Electrical units are screwed to the outside of a medical cart's tower, behind a removable cover. Cleaning fluid can run in at the cover's top seam. This part turns it away from the units.

- Fixing: two M4 threads in a 4 mm steel wall, level with each other and 245 mm apart. The point midway between them is the datum.
- The seam is 83 mm above the datum.
- Below are units that stand up to 75 mm out from the wall. The highest top is 144 mm down, and the widest row is 305 mm long.
- A cable opening in the wall starts 34 mm below the datum and must be sheltered too. So must a cable port with a 36 mm bore, centred 99 mm down and 137.5 mm toward the cart's rear.
- The cover's inside is about 160 mm from the wall.
- It carries no load but its own weight and the fluid.
- 50 a year, two to a cart.

A small sloping roof is enough. I cut it from 1.5 mm 5052 aluminium and fold it once; the alloy bends without cracking and needs no paint behind a cover.

The upright flange is 22 mm high and has two 4.5 mm holes for the M4 screws. The roof leaves the wall 14 mm below the screws, above the cable opening, and falls outward at 12° so that fluid cannot run back. It reaches 92 mm from the wall, which drops the fluid 17 mm clear of the deepest unit.

The length is 315 mm, which reaches 5 mm past the widest row at each end and 2 mm past the cable port's bore at the rear. A roof of 295 mm would leave about 5 mm of the row uncovered at each end, and 8 mm of the port. Fluid that runs off the roof's open ends would fall just there, on the cases and the port's cables. The cover narrows outward, so the roof's two outer corners are cut off by 10 mm. That keeps the roof at least 4 mm clear of the cover, also while the cover slides 10 mm to the rear to come off. The piece is symmetrical, so the same one fits both sides of the tower.

The part in CadQuery (millimetres):

```python
"""Drip shield. The wall's face is y = 0 and z points up; the datum midway between the screws is at x = 0, z = 829."""

import math
import cadquery as cq

SHIELD_X, SHIELD_Z, SHIELD_OUT, SHIELD_FALL, SHIELD_T = (-645, -330), (815, 837), 92, 12, 1.5  # sheds what runs in at the side cover's seam
SHIELD_CUT = 10  # off the roof's outer corners, as the cover narrows outward
SHIELD_SCREWS = [(x, SHIELD_Z[1] - 8) for x in (SHIELD_X[0] + 35, SHIELD_X[1] - 35)]
CLEAR = {2: 2.4, 2.5: 2.9, 3: 3.4, 4: 4.5, 5: 5.5, 6: 6.6, 8: 9, 10: 11}


def sin(a):
    return math.sin(math.radians(a))


def cos(a):
    return math.cos(math.radians(a))


def tan(a):
    return math.tan(math.radians(a))


half, (low, top) = (SHIELD_X[1] - SHIELD_X[0]) / 2, SHIELD_Z
tip = low - SHIELD_OUT * tan(SHIELD_FALL)
inner = low + SHIELD_T * tan((90 - SHIELD_FALL) / 2)  # where the inner faces meet

part = (
    cq.Workplane("YZ")
    .polyline([
        (0, top),
        (0, low),
        (SHIELD_OUT, tip),
        (SHIELD_OUT + SHIELD_T * sin(SHIELD_FALL), tip + SHIELD_T * cos(SHIELD_FALL)),
        (SHIELD_T, inner),
        (SHIELD_T, top),
    ])
    .close()
    .extrude(half, both=True)
)

# the bend
part = part.edges(cq.selectors.NearestToPointSelector((0, 0, low))).fillet(2 * SHIELD_T)
part = part.edges(cq.selectors.NearestToPointSelector((0, SHIELD_T, inner))).fillet(SHIELD_T)

part = part.faces(">Y").edges("<X or >X").chamfer(SHIELD_CUT)  # the two short edges of the roof's outer face

screws = (
    cq.Workplane("XZ")
    .pushPoints([(x - SHIELD_X[0] - half, z) for x, z in SHIELD_SCREWS])
    .circle(CLEAR[4] / 2)
    .extrude(-SHIELD_T)
)

result = part.cut(screws)
```
